- Four of these locate a microplate on a shaking, heated table; a sprung jaw at the opposite corner pushes the plate against them.
- The table is aluminium, 7.94 mm thick. Nothing may stick out below it.
- The plate is 127.76 × 85.48 mm, and its underside lies 6.8 mm above the table.
- Pin centres from the plate's middle: two at x −66.98, y ±33; two at x ±54, y −45.84. Clearance to the plate: 0.1 mm.
- At least 8 mm of the plate's side must be guided, and a gripper must be able to lower a plate that is slightly off.
- Load: up to 23 N sideways on a pair, partly alternating at 2000 rpm.
- Surroundings: up to 95 °C, spilled reagents, wiping.
- Needed: 1000 a year.

The centres and the 0.1 mm clearance fix the diameter at 6 mm. Height is free: I take 20 mm above the table. The top 3 mm taper to 3.6 mm as a lead-in, which leaves 10.2 mm of straight guide above the plate's underside.

The pin is turned from 303 stainless bar, which cuts cleanly and resists most reagents. Chlorides such as saline and bleach pit it if they are left standing, so such spills must be wiped off at once. An M4 stud 7 mm long screws into the table, with thread lock against the shaking, and ends 0.9 mm short of its underside. An undercut of 3.1 mm below the shoulder lets the pin seat flat. A slot 0.8 mm wide in the top takes a screwdriver, so the round guide needs no flats.

If one pin took all 23 N at the top of its straight part, the undercut's lower end, 1.1 mm below the shoulder, would see 23 × 18.1 / 2.925 = 142 MPa, before the seated shoulder helps.

CAD program (OpenSCAD, mm):

```openscad
// Module pin.

$fn = 96;

PIN_D = 6;
MODULE_PIN_H = 20;
SCREW_SLOT = 0.8;

// Revolves a profile of [diameter, z] about the z axis.
module turned(profile) {
    rotate_extrude()
        polygon([for (p = profile) [p[0] / 2, p[1]]]);
}

module driver_slot(z) {
    translate([0, 0, z])
        cube([10, SCREW_SLOT, 2 * SCREW_SLOT], center = true);
}

module locator(height) {
    difference() {
        turned([
            [0, -7], [3.2, -7], [4, -6.6], [4, -1.1], [3.1, -1.1], [3.1, 0],
            [PIN_D, 0], [PIN_D, height - 3], [PIN_D - 2.4, height], [0, height]
        ]);
        driver_slot(height);
    }
}

locator(MODULE_PIN_H);
```
